On a small tracked robot, each track's drive wheel is carried and turned by the gearmotor's shaft. This piece joins the two. Distances run outward from the gearbox face.

- Motor shaft: 5 mm across, ending at 13 mm. A flat, 4.5 mm across to the far side, covers its last 8 mm.
- The motor's boss ends at 2.5 mm. Two fixed screw heads, 6.25 mm from the axis at the nearest, end at 4.9 mm. Nothing that turns may touch them.
- The wheel is two halves, moulded in ABS, with one hole, 8.15 mm round with two flats 6.15 mm apart. Its inner end lies at 19.9 mm, and the floor of its outer recess at 34.95 mm.
- The recess is 10 mm wide and takes whatever holds the wheel on. The two halves must be nipped together endways.
- Torque: 0.05 N m steady, 0.11 N m stalled, both ways.
- It must come off with hand tools.
- 4,000 a year.

Apart from two flats and a cross hole, everything lies on a single axis and must run true, so I turn it from aluminium bar, which also holds small threads well.

The body is 12 mm across and 16.5 mm long, from 3.4 to 19.9 mm, so it clears the boss by 0.9 mm and the screw heads by 0.25 mm, and its shoulder stops the wheel. The bore is 5.03 mm and 10.5 mm deep, and takes 9.6 mm of shaft. A radial M3 thread 5.5 mm from the end meets the middle of the shaft's flat. The wall there is 3.5 mm, enough for a useful length of thread.

The stub is 8 mm round with two milled flats 6 mm apart, which drive both halves. It is 14.85 mm long and stops 0.2 mm short of the recess floor. A washer under an M4 end screw nips the halves, then seats on metal, so that it can squeeze them no further. Over this length moulded ABS varies by about 0.1 mm either way, which leaves a nip of 0.1 to 0.3 mm. A 15 mm stub would stop only 0.05 mm short, and a wheel moulded 0.1 mm short would be left loose by 0.05 mm. The M4 thread is 9 mm deep. Its 3.3 mm tap drill runs right through to the bore.

The model, in CadQuery:

```python
"""Coupling. Takes the motor's 5 mm D shaft at z = 0, which lies 3.4 mm out from the gearbox face; the flatted stub drives both sprocket halves."""

import cadquery as cq

SHAFT_D = 5
COUPLING_D = 12
COUPLING_L = 16.5
COUPLING_BORE = 10.5
STUB_D, STUB_AF, STUB_L, STUB_THREAD, GRUB_AT = 8, 6, 14.85, 9, 5.5  # the washer nips the sprocket by 0.1 to 0.3 and then seats on the stub's end
SHAFT_PLAY = 0.03
COUPLING_CHAMFER = 0.4
M3 = 3
M4 = 4

top = COUPLING_L + STUB_L
coupling = (
    cq.Workplane("XY")
    .circle(COUPLING_D / 2)
    .extrude(COUPLING_L)
    .union(cq.Workplane("XY").circle(STUB_D / 2).extrude(top))
    .faces("<Z or >Z")
    .edges()
    .chamfer(COUPLING_CHAMFER)
)
flats = (
    cq.Workplane("XY", origin=(0, 0, COUPLING_L))
    .pushPoints([(0, s * (STUB_AF + STUB_D) / 2) for s in (-1, 1)])
    .rect(STUB_D, STUB_D)
    .extrude(STUB_L)
)
bore = cq.Workplane("XY").circle((SHAFT_D + SHAFT_PLAY) / 2).extrude(COUPLING_BORE)
tap_drill = cq.Workplane("XY").circle(3.3 / 2).extrude(top)  # the tap drill runs right through
thread = cq.Workplane("XY", origin=(0, 0, top)).circle(M4 / 2).extrude(-STUB_THREAD)
grub = cq.Workplane("XZ", origin=(0, 0, GRUB_AT)).circle(M3 / 2).extrude(-COUPLING_D)

result = coupling.cut(flats).cut(bore).cut(tap_drill).cut(thread).cut(grub)
```
